- Carries the rotor of a stepper motor and drives a pulley with up to 0.41 N m, and turns at up to 1,000 rpm.
- Datum: the motor's rear face, z = 0; the mounting face is at z = 40.
- Bearings: bore 5 mm, width 5 mm, inner ring 8.5 mm outside, at z = 4 to 9 and 34 to 39. They are pressed on, one from each end.
- Rotor: two packs of sheets with 6 mm bores and a ring magnet between them (bore 6.2 mm, magnetised along the axis), filling z = 11.7 to 29.2. The shaft must not short the magnet. The air gap is 0.07 mm.
- A sensor magnet, 6 × 3 × 2.5 mm, is glued on at z = 1.1 to 3.6, centred within 0.05 mm.
- Pulleys: 5 mm bore, 4.5 mm over the flat, up to 12 mm long. Side load: 28 N at z = 59.
- We need 2,000 a year.

The magnet between the packs rules out ordinary steel, which would carry its field straight from one pack to the other. Stainless 303 is barely magnetic and turns well.

Everything steps down from a 7.5 mm collar at z = 29.2 to 34. The rotor is pressed against its rear side and the front bearing against its front. At 7.5 mm it touches only the inner ring. The rotor seat is knurled to 6.08 mm, which grips the 6 mm bores and still passes the magnet. Its rear end is too low to seat the rear bearing: behind its chamfer it is flat only to 5.78 mm, the bearing's rounded corner reaches 5.6 mm or more, and bearing makers ask for about 7 mm. A shoulder that high would not pass the rotor, so the press tool has a stop that sets this bearing square at z = 4, where its press fit holds it. The knurl ends 0.5 mm short of the bearing, at z = 9.5, or it could catch the ring before the stop does.

Journals are 5.006 mm for a press fit. The output is 4.99 mm, so the front bearing slides over it and meets a short cone before its seat. A 2.96 mm pilot centres the sensor magnet within 0.02 mm.

28 N acts 22.5 mm from the front bearing's centre: 630 N mm, or 51 MPa. The flat is 15 mm long. Centre holes at both ends let journals, knurl and output be ground true to each other, which the air gap needs.

The model, in CadQuery:

```python
"""Shaft."""

import math
import cadquery as cq

REAR_L, STACK_L, FRONT_L = 9.5, 21.5, 9
STACK_END = REAR_L + STACK_L
MOTOR_L = STACK_END + FRONT_L
SPIGOT_H = 1.5
LEAD_IN = 0.3
REAR_SEAT, FRONT_SEAT = 3.2, 1  # floors of the bearing seats
SHEET = 0.5
ROTOR_SHEETS = 16
RING_MAGNET_H = 1.5
ROTOR_L = 2 * ROTOR_SHEETS * SHEET + RING_MAGNET_H
ROTOR_PLAY = 0.3  # gap between the rotor and the motor's front end cap, which reaches SPIGOT_H into the stator
ROTOR_START = STACK_END - SPIGOT_H - ROTOR_PLAY - ROTOR_L
BEARING_W = 5
SHIM_T = 0.3
WAVE_H = 0.5
REAR_BEARING = REAR_SEAT + SHIM_T + WAVE_H
FRONT_BEARING = MOTOR_L - FRONT_SEAT - BEARING_W
SENSOR_MAGNET_BORE = 3
SENSOR_MAGNET_H = 2.5
SENSOR_MAGNET_Z = 1.1
MAGNET_SHOULDER = SENSOR_MAGNET_Z + SENSOR_MAGNET_H
MAGNET_PILOT_D, MAGNET_PILOT_L = SENSOR_MAGNET_BORE - 0.04, 2.3  # centres the magnet and leaves room for its glue
SHAFT_START = MAGNET_SHOULDER - MAGNET_PILOT_L
JOURNAL_D, KNURL_D, COLLAR_D = 5.006, 6.08, 7.5  # journals m5; the knurl's crests are ground to size with them
OUTPUT_D, OUTPUT_L, OVER_FLAT, FLAT_L = 4.99, 19, 4.5, 15  # NEMA 17 shaft, 5 h7
FLAT_H = OUTPUT_D - OVER_FLAT
KNURL_GAP = 0.5  # keeps the knurl off the rear bearing, which a stop in the press tool sets
JOURNAL_LEAD = 0.5  # a cone leads the front bearing onto its journal
SHAFT_END = MOTOR_L + OUTPUT_L
CENTRE_D = 1.6  # 60 degree centre holes


def slope(degrees):
    return math.tan(math.radians(degrees))


def shaft_steps():
    """Diameter, start and end of each step: magnet pilot, rear journal, rotor seat, collar, front journal, output."""
    stations = (SHAFT_START, MAGNET_SHOULDER, REAR_BEARING + BEARING_W + KNURL_GAP, ROTOR_START + ROTOR_L, FRONT_BEARING, MOTOR_L - JOURNAL_LEAD, SHAFT_END)
    return list(zip((MAGNET_PILOT_D, JOURNAL_D, KNURL_D, COLLAR_D, JOURNAL_D, OUTPUT_D), stations, stations[1:]))


centre_h = CENTRE_D / 2 / slope(30)
steps = [(d / 2, z) for d, *ends in shaft_steps() for z in ends]
steps[-2:] = [(OUTPUT_D / 2, MOTOR_L), (OUTPUT_D / 2, SHAFT_END - LEAD_IN), (OUTPUT_D / 2 - LEAD_IN, SHAFT_END)]
for i, size in ((4, LEAD_IN / 2), (2, LEAD_IN), (0, LEAD_IN)):
    r, z = steps[i]
    steps[i:i + 1] = [(r - size, z), (r, z + size)]

shaft = (
    cq.Workplane("XZ")
    .polyline([(0, SHAFT_START + centre_h), (CENTRE_D / 2, SHAFT_START), *steps, (CENTRE_D / 2, SHAFT_END), (0, SHAFT_END - centre_h)])
    .close()
    .revolve(360, (0, 0, 0), (0, 1, 0))
)
flat = cq.Workplane("XY", origin=(0, OUTPUT_D / 2 - FLAT_H, SHAFT_END - FLAT_L)).box(OUTPUT_D, OUTPUT_D, FLAT_L, centered=(True, False, False))

result = shaft.cut(flat)
```
